As a carriage moves along, its lifted sealing band must be led back down on to the beam at both ends. This small shoe does that. Depths are from the band's seat outwards, lengths inwards from the end of the carriage's holder.
- Band: stainless, 8 x 0.15 mm. It lands 1.5 mm outside the holder's end, and rises from there on an arc of 98.4 mm radius.
- Holder: a tunnel 10.4 wide whose floor is 6.3 deep; it backs the shoe.
- End cap: closes the tunnel and carries the shoe on a soft barbed peg, 3.1 mm with barbs of 3.6, 3 long, 3.6 deep.
- Another part of the carriage begins 18 mm in.
- The band slides past at up to 2 m/s, dry, and must meet no sharp edge.
- 4,000 a year.

The sole follows the band's own arc, at a radius of 97.9 mm. That leaves 0.3 mm to a band lying freely, so the shoe presses only when the band tries to lift. Its inner edge is rounded to R1.5, where the rising band would otherwise meet a corner.

It is moulded in acetal, which slides dry on steel. At 14 mm long it guides the steepest part that it can reach and keeps 4 mm from the next part. It is as wide as the band.

The back stands 0.1 mm off the tunnel's floor at the end cap and, with the draft, 0.22 mm at the inner end, so the holder takes the band's push and the soft peg only keeps the shoe in place. The peg's hole is 3 mm across and 9 deep. A draft of 0.5° lets the shoe leave a plain two-plate mould.

CAD program (FreeCAD, mm):

```python
"""Band shoe. Stands on the end that meets the end cap, z = 0, with x across the beam. The band's seat is at x = -21.7, and depths run from there towards -x. Its back lies in the holder, and its sole leads the band down."""

import math

import FreeCAD as App
import Part
from FreeCAD import Vector

FRONT = -22
LEAD_IN = 0.3
RECESS_DEEP = 0.3
BAND_Y = FRONT + RECESS_DEEP
BAND_W = 8
BAND_T = 0.15
LIFT, LIFT_X, CROWN_R = 5.6, 53.5, 160
HOLLOW_R = (LIFT_X**2 + LIFT**2) / (2 * LIFT) - CROWN_R
SHOE_L, SHOE_GAP, SHOE_NOSE, SHOE_PEG_Y, SHOE_HOLE, SHOE_DRAFT, SHOE_PLAY = 14, 0.3, 1.5, -25.3, 9, 0.5, 0.1
TABLE_L = 104
HOLDER_ROOM = -28
PEG_HOLE = 3


def sole(z):
    """The point of the sole at height z, on the side y = -BAND_W / 2."""
    radius = HOLLOW_R - BAND_T - SHOE_GAP
    x = BAND_Y - HOLLOW_R + math.sqrt(radius**2 - (z - (TABLE_L / 2 - LIFT_X))**2)
    return Vector(x, -BAND_W / 2, z)


back = HOLDER_ROOM + SHOE_PLAY
inset = SHOE_L * math.tan(math.radians(SHOE_DRAFT))

# Side view, with the drafted back and the hollow sole
outline = Part.Wire([
    Part.Arc(sole(0), sole(SHOE_L / 2), sole(SHOE_L)).toShape(),
    *Part.makePolygon([
        sole(SHOE_L),
        Vector(back + inset, -BAND_W / 2, SHOE_L),
        Vector(back, -BAND_W / 2, 0),
        sole(0),
    ]).Edges,
])
shoe = Part.Face(outline).extrude(Vector(0, BAND_W, 0))

# Front view, with the drafted sides
sides = Part.makePolygon([
    Vector(HOLDER_ROOM, -BAND_W / 2, 0),
    Vector(HOLDER_ROOM, BAND_W / 2, 0),
    Vector(HOLDER_ROOM, BAND_W / 2 - inset, SHOE_L),
    Vector(HOLDER_ROOM, -BAND_W / 2 + inset, SHOE_L),
    Vector(HOLDER_ROOM, -BAND_W / 2, 0),
])
shoe = shoe.common(Part.Face(sides).extrude(Vector(BAND_Y - HOLDER_ROOM, 0, 0)))

# Nose, where the sole meets the top
top_edges = [e for e in shoe.Edges if e.CenterOfMass.z > SHOE_L - 0.001]
shoe = shoe.makeFillet(SHOE_NOSE, [max(top_edges, key=lambda e: e.CenterOfMass.x)])

# Peg hole with its lead-in
peg = Vector(SHOE_PEG_Y, 0, 0)
shoe = shoe.cut(Part.makeCylinder(PEG_HOLE / 2, SHOE_HOLE, peg))
shoe = shoe.cut(Part.makeCone(PEG_HOLE / 2 + LEAD_IN, PEG_HOLE / 2, LEAD_IN, peg))

result = shoe
Part.show(result)
```
